A valve's drive screw turns while the stem below it only slides; this piece links the two. Heights are from the stem's top face.
- Stem: stainless, with an M12 x 1 hole threaded 9 mm deep, open 11 mm wide below that to 12.5 mm.
- Screw: a 5 mm journal passes through this piece. A collar 11.5 mm across pushes down on it at +4 mm, and a 10 mm washer lifts it from below at -8 mm.
- It travels inside a 15 mm hexagon bore. Before that bore goes over the stem, it has to be tightened from above with a socket, through a bellows 21.5 mm wide inside.
- Push: 250 N in normal use, 4.2 kN when the knob is forced. Lift: about 56 N.
- Greased, in air, baked at 200 °C.
- 300 a year.

A stainless collar turns on this piece under load, so it is bronze, CuAl10, which runs on stainless without galling. The collar bears on about 69 mm²: 3.6 MPa in normal use and 61 when forced.

The head is 14.5 mm across, the most that passes down the 15 mm hexagon with some room. Its shoulder rests on the stem outside the thread, on 52 mm², so the push goes through a flat face at 81 MPa and not through the thread. The top 3 mm is a 13 mm hexagon with its corners trimmed to the same 14.5 mm, for a socket.

Below the shoulder comes a 10.6 mm relief and then 6 mm of M12 x 1, so the thread can't bind before the shoulder seats. The bore is 5.1 mm on the 5 mm journal. It is turned and threaded, the bore reamed and the hexagon milled.

The part in CadQuery (millimetres):

```python
"""Swivel nut. Heights are from its lower end, 8 mm below the stem's top face."""

import math

import cadquery as cq

PLAY = 0.1
LEAD_IN = 0.4
NUT_D = 12
NUT_THREAD_L = 6
NUT_RELIEF_D = 10.6
NUT_SHOULDER = 8
NUT_HEAD_D, NUT_AF, NUT_HEX_H, NUT_L = 14.5, 13, 3, 12  # a socket reaches it through the bellows
JOURNAL_D = 5

hexagon = cq.Workplane("XY").polygon(6, NUT_AF / math.cos(math.pi / 6)).extrude(NUT_L)

head = (
    cq.Workplane("XY", origin=(0, 0, NUT_SHOULDER))
    .circle(NUT_HEAD_D / 2)
    .extrude(NUT_L - NUT_SHOULDER)
    .faces(">Z")
    .edges()
    .chamfer(LEAD_IN)
    .intersect(hexagon)
)

nut = (
    cq.Workplane("XY")
    .circle(NUT_D / 2)
    .extrude(NUT_THREAD_L)
    .faces("<Z")
    .edges()
    .chamfer((NUT_D - NUT_RELIEF_D) / 2)
    .faces(">Z")
    .workplane()
    .circle(NUT_RELIEF_D / 2)
    .extrude(NUT_SHOULDER - NUT_THREAD_L)
    .faces(">Z")
    .workplane()
    .circle(NUT_HEAD_D / 2)
    .extrude(NUT_L - NUT_HEX_H - NUT_SHOULDER)
    .union(head)
    .faces(">Z")
    .workplane(origin=(0, 0, NUT_L))
    .hole(JOURNAL_D + PLAY)
    .faces(">Z")
    .edges("%CIRCLE")
    .edges(cq.selectors.RadiusNthSelector(0))
    .chamfer(LEAD_IN)
)

result = nut
```
